Power and commands reach a panning camera gimbal through a capsule slip ring, 12.5 mm across and 15.5 long, which hangs below the hollow motor shaft and needs a holder under the hub plate. Measured downward from the plate's underside, the shaft's tail reaches 1.5 mm, with a 17.5 mm snap ring reaching 0.3 mm. The ring's 5 mm stub rises 5 mm from its top and must fill a soft bush that runs from the tail's end 3.5 mm up the shaft's bore. Four M3 studs on a 34 mm circle come from 6 mm posts that stand against the holder and carry a circuit board, which has a 15 mm hole for the slip ring. The slip ring, with plugs on its leads up to 11 mm across, must come out downward with the holder in place. Loads are slight; 500 a year.

The part is a cup on a flange, all round but for its screws, so I turn it from aluminium bar. The flange is 41 mm across and only 1.5 mm thick, since the posts clamp it flat to the plate.

A recess of 18.5 mm, 2.2 mm deep, clears the snap ring by 0.5 mm all round and the shaft's tail by 0.7 mm. Under it a lip 0.8 mm thick stops the slip ring 3 mm below the plate, where its stub just fills the bush. The lip's 11.5 mm bore passes the plugs.

The slip ring slides into a 12.55 mm bore from below and is held by one M3 set screw from the side. For that thread the cup is 21.5 mm across, a wall of 4.5 mm. It ends 7 mm below the plate, 0.5 mm short of the circuit board.

The model, in CadQuery:

```python
"""Slip ring holder. A set screw holds the ring, which comes out downward through the circuit board with its leads and plugs.
z = 0 is the hub plate's top face, 2.5 above its underside."""

import cadquery as cq

THIN = 2.5
M3 = 3
M3_CLEAR = 3.2
CHAMFER = 0.3
GLUE = 0.05
SHAFT_TAIL = -4
PAN_BOLT_R = 17
SLIP_D = 12.5
SLIP_TOP = SHAFT_TAIL - 1.5
SLIP_FLANGE, SLIP_FLANGE_D, SLIP_CUP_D, SLIP_CUP_END = 1.5, 41, 21.5, -9.5
SLIP_RECESS, SLIP_LIP_D = (18.5, -4.7), 11.5  # room for the shaft's tail, and the lip that the ring stops on
SLIP_SET_Z = -7.2  # the set screw is reached midway between two posts


SLIP_HOLDER_SECTION = [
    (SLIP_RECESS[0] / 2 + CHAMFER, -THIN),
    (SLIP_RECESS[0] / 2, -THIN - CHAMFER),
    (SLIP_RECESS[0] / 2, SLIP_RECESS[1]),
    (SLIP_LIP_D / 2, SLIP_RECESS[1]),
    (SLIP_LIP_D / 2, SLIP_TOP),
    ((SLIP_D + GLUE) / 2, SLIP_TOP),
    ((SLIP_D + GLUE) / 2, SLIP_CUP_END + CHAMFER),
    ((SLIP_D + GLUE) / 2 + CHAMFER, SLIP_CUP_END),
    (SLIP_CUP_D / 2 - CHAMFER, SLIP_CUP_END),
    (SLIP_CUP_D / 2, SLIP_CUP_END + CHAMFER),
    (SLIP_CUP_D / 2, -THIN - SLIP_FLANGE),
    (SLIP_FLANGE_D / 2 - CHAMFER, -THIN - SLIP_FLANGE),
    (SLIP_FLANGE_D / 2, -THIN - SLIP_FLANGE + CHAMFER),
    (SLIP_FLANGE_D / 2, -THIN),
]

tapped = cq.Workplane("XZ").center(0, SLIP_SET_Z).circle(M3 / 2).extrude(SLIP_CUP_D)
bolt_holes = cq.Workplane("XY").polarArray(PAN_BOLT_R, 45, 360, 4).circle(M3_CLEAR / 2).extrude(SLIP_CUP_END)

holder = (
    cq.Workplane("XZ")
    .polyline(SLIP_HOLDER_SECTION)
    .close()
    .revolve(360, (0, 0, 0), (0, 1, 0))
    .cut(tapped)
    .cut(bolt_holes)
)

result = holder
```
